The steering handle of a pedestrian truck tilts on a cross pin at its foot.

Geometry, symmetrical about the middle of the pin:
- two fixed cheeks, each 12 mm thick, 57 mm apart inside, bored 16 mm;
- between them the handle's two lugs, 8 mm thick and 55 mm over both, with bronze bushes of 16 mm bore;
- over each cheek goes a 6 mm thick cover, held by a countersunk M6 x 16 screw on the pin's axis. The covers also keep the pin in place.

The handle tilts through 82° many times a day. The driver may push sideways with 300 N, 460 mm above the pin. Hands are near, so nothing sharp may stand out. 300 a year, used indoors.

A sideways push is the worst case: 300 x 460 = 138 N m, held by two bushes 47 mm apart, or 2.9 kN each. The cheeks' middles lie 11 mm further out, 69 mm apart, and hold the pin with 2.0 kN each, so a 15.95 mm pin bends to 2,000 x 11 / 398 = 55 MPa. The bushes see 2,940 / (16 x 8) = 23 MPa, fine for bronze at this slow swing.

I use bright C45 bar, faced and chamfered by 1 mm, then ground centreless for a smooth running surface with 0.05 mm of play. The length of 81 mm is flush with the cheeks' outsides, so the covers lie flat. Each end is tapped M6, 14 mm deep; the screws use 10 mm of it. Zinc plating finishes it.

The part in build123d (millimetres):

```python
"""Pivot pin; z runs along it from one end, not from its middle."""

import math
from build123d import *

TURRET_SLOT = 57
TILLER_CHEEK_T = 12
PIVOT_D = 16
UP = (0, 0, 1)
DOWN = (0, 0, -1)
FORE = (1, 0, 0)
HANG = (Align.CENTER, Align.CENTER, Align.MAX)
PITCH = {3: 0.5, 4: 0.7, 5: 0.8, 6: 1, 8: 1.25, 10: 1.5, 12: 1.75, 16: 2, 20: 2.5}


def sin(degrees):
    return math.sin(math.radians(degrees))


def tan(degrees):
    return math.tan(math.radians(degrees))


def at(x=0, y=0, z=0, way=UP):
    """A place whose z axis points along way; where that is level, its y axis points up."""
    way = Vector(way).normalized()
    across = Vector(UP).cross(way)
    return Location(Plane((x, y, z), across if across.length > 1e-6 else FORE, way))


class Outline(BaseSketchObject):
    """A polygon of corners (x, y), (x, y, radius) or (x, y, -chamfer)."""

    def __init__(self, *corners, mode=Mode.ADD):
        points, spans = [Vector(c[0], c[1]) for c in corners], []
        for k, (corner, point) in enumerate(zip(corners, points)):
            size = corner[2] if len(corner) > 2 else 0
            a, b = (points[k - 1] - point).normalized(), (points[(k + 1) % len(points)] - point).normalized()
            half = math.degrees(math.acos(max(-1, min(1, a.dot(b))))) / 2
            reach = size / tan(half) if size > 0 else -size
            crown = [point + (a + b).normalized() * (size / sin(half) - size)] if size > 0 else []
            spans.append([point + a * reach, *crown, point + b * reach])
        edges = []
        for span, following in zip(spans, spans[1:] + spans[:1]):
            if len(span) == 3:
                edges.append(Edge.make_three_point_arc(*span))
            elif (span[0] - span[1]).length > 1e-6:
                edges.append(Edge.make_line(*span))
            if (span[-1] - following[0]).length > 1e-6:
                edges.append(Edge.make_line(span[-1], following[0]))
        face = Face(Wire(edges))
        super().__init__(face if face.normal_at().Z > 0 else -face, 0, None, mode)


def span(x0, x1, y0, y1, mode=Mode.ADD, radius=0):
    Outline((x0, y0, radius), (x1, y0, radius), (x1, y1, radius), (x0, y1, radius), mode=mode)


def drilled(diameter, depth, *places, mouth=0):
    """Holes that run down each place's z axis; mouth is the diameter of a 90 degree countersink."""
    with Locations(*places):
        Cylinder(diameter / 2, depth, align=HANG, mode=Mode.SUBTRACT)
        if mouth:
            Cone(diameter / 2, mouth / 2, (mouth - diameter) / 2, align=HANG, mode=Mode.SUBTRACT)


def tapped(size, depth, *places, pitch=None):
    """Blind threads, with the tap drill three pitches deeper."""
    pitch = pitch or PITCH[size]
    drilled(size, depth, *places)
    drilled(size - pitch, depth + 3 * pitch, *places)


def turned(*corners):
    """A half section (radius, z) for revolve."""
    with BuildSketch(Plane.XZ) as section:
        Outline(*corners)
    return section.sketch


def pin(diameter, length):
    with BuildPart() as plain:
        revolve(turned((0, 0), (diameter / 2, 0, -1), (diameter / 2, length, -1), (0, length)), Axis.Z)
    return plain.part


length = TURRET_SLOT + 2 * TILLER_CHEEK_T
with BuildPart() as part:
    add(pin(PIVOT_D - 0.05, length))
    tapped(6, 14, (0, 0, length), at(way=DOWN))

result = part.part
```
